Vibration carries rejected springs, 12.7 mm across and 6.4 mm high, clockwise round a pan outside a feeder bowl, and at the pan's end something must turn them inward through a window in the bowl's wall. That wall is 2 mm thick with 153 mm inside radius, and the window spans 279° to 312° (counter-clockwise from above); the pan's outer wall ends at 303° and 224 mm radius. With the pan floor's highest underside as zero, the floor's underside is at −8 mm by the window's 279° edge and −3 mm at the outer wall's end, the window's top is at 15 mm, the outer wall's top at 37.5 mm, and a track passes overhead between 175 and 199 mm radius, no lower than 25.9 mm. No spring may slip out under that track; 300 pieces a year.

A radial end wall would meet the springs square on and leave them standing there. This one is a straight plate, 104 mm long, set aslant from the window's far edge to the end of the outer wall. Springs meet it at 54° at the outer end and 30° near the window, so the vibration that brings them also slides them inward. It is laser cut from 2 mm 304 and needs no bending.

- **Under the track:** the upper edge is at 25 mm. The 0.9 to 1.7 mm left above it is far less than a spring's 6.4 mm height, so none gets out there.
- **Outer end:** past the track the edge climbs to 37.5 mm for the last 17 mm, level with the outer wall.
- **Window end:** the plate runs on through the bowl's wall. At this slant 2 mm of wall takes 4 mm of plate, and there its upper edge is at only 14.8 mm, to pass under the window's top. That top is at 15 mm, and an edge just as high would leave no play to push the plate in; the weld fills the 0.2 mm.
- **Lower edge:** it follows the floor's fall from −3 to −8 mm.

The part in build123d (millimetres):

```python
"""Pan front. Runs from the pan's wall under the outer track and into the window, and turns the rejected parts back into the bowl.

Drawn lying flat: x runs outward from the window's end, y is up from the pan floor's highest underside, and z = 0 is the face that the springs meet.
Names ending in _Z are heights above the ground that the machine stands on; that underside is at PAN_Z.
"""

import math
from build123d import *

PLATE_R = 150
SHEET_T = 2
SKIRT_T = 3
BOWL_IN = PLATE_R + SKIRT_T
WINDOW_FROM = 279
WINDOW_TOP_Z = 273
WINDOW_PLAY = 0.2  # under the window's top, filled by the weld
PAN_R, PAN_Z, PAN_TOP_Z, PAN_FALL, PAN_HIGH_ANGLE = 224, 258, 295.5, 2.7, -11
PAN_IN = PAN_R - SHEET_T
PAN_FRONT_ANGLE = -57
PAN_FRONT_ROOT = WINDOW_FROM + 0.4
PAN_FRONT_FLAT, PAN_FRONT_SLOPE, PAN_FRONT_LOW_Z = 17, 9, 283


def sin(angle):
    return math.sin(math.radians(angle))


def cos(angle):
    return math.cos(math.radians(angle))


def tan(angle):
    return math.tan(math.radians(angle))


def polar(radius, angle):
    return (radius * cos(angle), radius * sin(angle))


PAN_FRONT = (polar(BOWL_IN, PAN_FRONT_ROOT), polar(PAN_R, PAN_FRONT_ANGLE))  # the ends of its inner face


def pan_drop(point):
    """Height of the pan's underside at a point of the plan, counted from PAN_Z."""
    return (Vector(point).dot(Vector(polar(1, PAN_HIGH_ANGLE))) - PAN_IN) * tan(PAN_FALL)


length, high, low, lintel = math.dist(*PAN_FRONT), PAN_TOP_Z - PAN_Z, PAN_FRONT_LOW_Z - PAN_Z, WINDOW_TOP_Z - PAN_Z - WINDOW_PLAY
root, corner = map(Vector, PAN_FRONT)
tongue, knee = SHEET_T / cos(root.get_angle(corner - root)), length - PAN_FRONT_FLAT
with BuildPart() as front:
    with BuildSketch():
        Polygon((0, pan_drop(root)), (length, pan_drop(corner)), (length, high), (knee, high), (knee - PAN_FRONT_SLOPE, low),
                (tongue, low), (tongue, lintel), (0, lintel), align=None)
    extrude(amount=SHEET_T)

result = front.part
```
